A planter's glued pine wall needs binding near its top, 149 mm above the ground. There its 24 flat faces have their outer corners on four tangent arcs: 103.6 mm radius at the ends, centred 90 mm either side of the middle, and 793.6 mm on the long sides. The faces meet at 27.5 degrees round the ends and at 2.5 degrees along the sides, and lean out 6.5 degrees toward the top. The foot is smaller, 353 x 185 mm, so the piece can come on from below. Soil puts at most about 100 N of tension in it. The wall, 18 mm thick and 205 mm high, has a second hoop 18.5 mm above the ground. It swells in rain and shrinks in dry spells, and the piece must not slide down then. Two thousand a year, always outdoors.

The lean does the tightening: a closed steel ring driven up from the foot wedges itself on the wall. I use galvanised DX51D strip, 25.4 x 1.21 mm, where 100 N is only 3 MPa. Swelling pulls far harder. Wet pine gives way across the grain at roughly 3 MPa, and this ring holds the wall from halfway between the two hoops up to the rim, 121 mm: 3 x 121 x 18 is about 6500 N, or 213 MPa in the strip and 245 MPa beside a hole. DX51D breaks at 270 MPa or more, so the ring should hold, with little to spare, if the weld goes right through. But it can yield sooner and come out of a wet spell slightly longer.

The ring is flared to the wall's 6.5 degrees. A straight band would stand 2.9 mm off at its lower edge. The blank is therefore a curved strip, laser-cut with its holes, then rolled, butt-welded on the back long side, ground flush and powder-coated.

Friction can't be trusted once the wood has shrunk, so four 3.4 mm holes take 3 mm screws, one on each long side and one at each end. On the sides the strip almost touches the wood. Round the ends it would bow 3 mm off the middle of a face, and a screw would pull it in. So at each end it runs straight across the one face that takes the screw, with a 3 mm radius kink at either side.

CAD program (CadQuery, mm):

```python
"""Upper hoop. Origin on the wall's upright axis, level with the middle of the strip, 149 mm above the ground; z is up."""

from math import acos, atan, cos, degrees, radians, sin, tan
import cadquery as cq

HEIGHT = 205
LEAN = 6.5
PER_ARC = 6
END_R, SIDE_R = 110, 800  # at the rim
END_TURN = 27.5  # from one end stave to the next
SIDE_TURN = 180 / PER_ARC - END_TURN
HOOP_W = 25.4
HOOP_T, WELD_GAP = 1.21, 0.2  # the ends are butt-welded at the back and ground flush
UPPER_Z = 149  # middle of the strip
COAT = 0.1  # powder
KINK_R = 3  # where the strip leaves a screwed stave
CLEAR_D = 3.4
SCREW_Z = 153
SCREW_OFFSET = 7.5
SLOPE = tan(radians(LEAN))
SPREAD = PER_ARC * SIDE_TURN / 2
END_CENTRE = cq.Vector((SIDE_R - END_R) * sin(radians(SPREAD)), 0)
SIDE_CENTRE = cq.Vector(0, (SIDE_R - END_R) * cos(radians(SPREAD)))
END, SIDE = (END_R, END_TURN), (SIDE_R, SIDE_TURN)  # the two kinds of stave
FRONT, RIGHT = (SIDE, SIDE_CENTRE, -90 - SPREAD), (END, END_CENTRE, -90 + SPREAD)
MIDDLE = PER_ARC // 2  # the stave after the middle joint of an arc


def polar(centre, radius, bearing):
    return centre + cq.Vector(radius * cos(radians(bearing)), radius * sin(radians(bearing)))


def turned(axis, angle):
    return cq.Location((0, 0, 0), axis, angle)


def radius_at(kind, z):
    return kind[0] - (HEIGHT - z) * SLOPE


def half_width(kind, z):
    return radius_at(kind, z) * sin(radians(kind[1] / 2))


def face_lean(kind):
    return degrees(atan(SLOPE * cos(radians(kind[1] / 2))))


def stave_place(arc, i):
    kind, centre, first = arc
    bearing = first + (i + 0.5) * kind[1]
    foot = polar(centre, radius_at(kind, 0) * cos(radians(kind[1] / 2)), bearing)
    return cq.Location(foot) * turned((0, 0, 1), bearing + 90) * turned((1, 0, 0), face_lean(kind))


def on_face(kind, x, z):
    """A place on a stave's outer face: x from its middle, z above the ground."""
    return cq.Location((x, 0, z / cos(radians(face_lean(kind))))) * turned((1, 0, 0), 90)


END_PILOT = on_face(END, 0, SCREW_Z)
SIDE_PILOT = on_face(SIDE, SCREW_OFFSET - half_width(SIDE, SCREW_Z), SCREW_Z)


def end_path(path, centre, r, first):
    """Carry the path round one end, with a flat on the screwed stave."""
    flat = first + (MIDDLE - 0.5) * END_TURN
    # bearing of the kinks' centres from the middle of the flat
    half = degrees(acos((r * cos(radians(END_TURN / 2)) - KINK_R) / (r - KINK_R)))
    last = first + PER_ARC * END_TURN
    kink_in = polar(centre, r - KINK_R, flat - half)
    kink_out = polar(centre, r - KINK_R, flat + half)
    flat_end = polar(kink_out, KINK_R, flat)
    return (
        path
        .threePointArc(polar(centre, r, (first + flat - half) / 2), polar(centre, r, flat - half))
        .threePointArc(polar(kink_in, KINK_R, flat - half / 2), polar(kink_in, KINK_R, flat))
        .lineTo(flat_end.x, flat_end.y)
        .threePointArc(polar(kink_out, KINK_R, flat + half / 2), polar(centre, r, flat + half))
        .threePointArc(polar(centre, r, (flat + half + last) / 2), polar(centre, r, last))
    )


def hoop_screws(z):
    """The four screws of the hoop at height z, on the strip's outer face."""
    bow = SCREW_OFFSET * (half_width(SIDE, z) - SCREW_OFFSET / 2) / SIDE_R  # of the strip over a flat side stave
    side = stave_place(FRONT, MIDDLE) * SIDE_PILOT * cq.Location((0, 0, bow))
    end = stave_place(RIGHT, MIDDLE - 1) * END_PILOT
    return [
        turned((0, 0, 1), turn) * place * cq.Location((0, 0, HOOP_T + COAT))
        for turn in (0, 180)
        for place in (side, end)
    ]


z = UPPER_Z

# The middle line of the strip, anticlockwise from the weld
r, big = (radius_at(kind, z) + COAT + HOOP_T / 2 for kind in (END, SIDE))
weld = 90 - SPREAD + degrees(WELD_GAP / big)
start = polar(-SIDE_CENTRE, big, weld)

path = (
    cq.Workplane("XY")
    .moveTo(start.x, start.y)
    .threePointArc(polar(-SIDE_CENTRE, big, 90), polar(-SIDE_CENTRE, big, 90 + SPREAD))
)
path = end_path(path, -END_CENTRE, r, 90 + SPREAD)
path = path.threePointArc(polar(SIDE_CENTRE, big, -90), polar(SIDE_CENTRE, big, -90 + SPREAD))
path = end_path(path, END_CENTRE, r, -90 + SPREAD).wire()

outward = cq.Vector(cos(radians(weld)), sin(radians(weld)), 0)
hoop = (
    cq.Workplane(cq.Plane(origin=start, xDir=outward, normal=cq.Vector(outward.y, -outward.x, 0)))
    .transformed(rotate=(0, 0, -LEAN))
    .rect(HOOP_T, HOOP_W)
    .sweep(path, transition="transformed")
)

for place in hoop_screws(z):
    screw = cq.Workplane(cq.Plane(cq.Location((0, 0, -z)) * place))
    hoop = hoop.cut(screw.circle(CLEAR_D / 2).extrude(3 * HOOP_T, both=True))

result = hoop
```
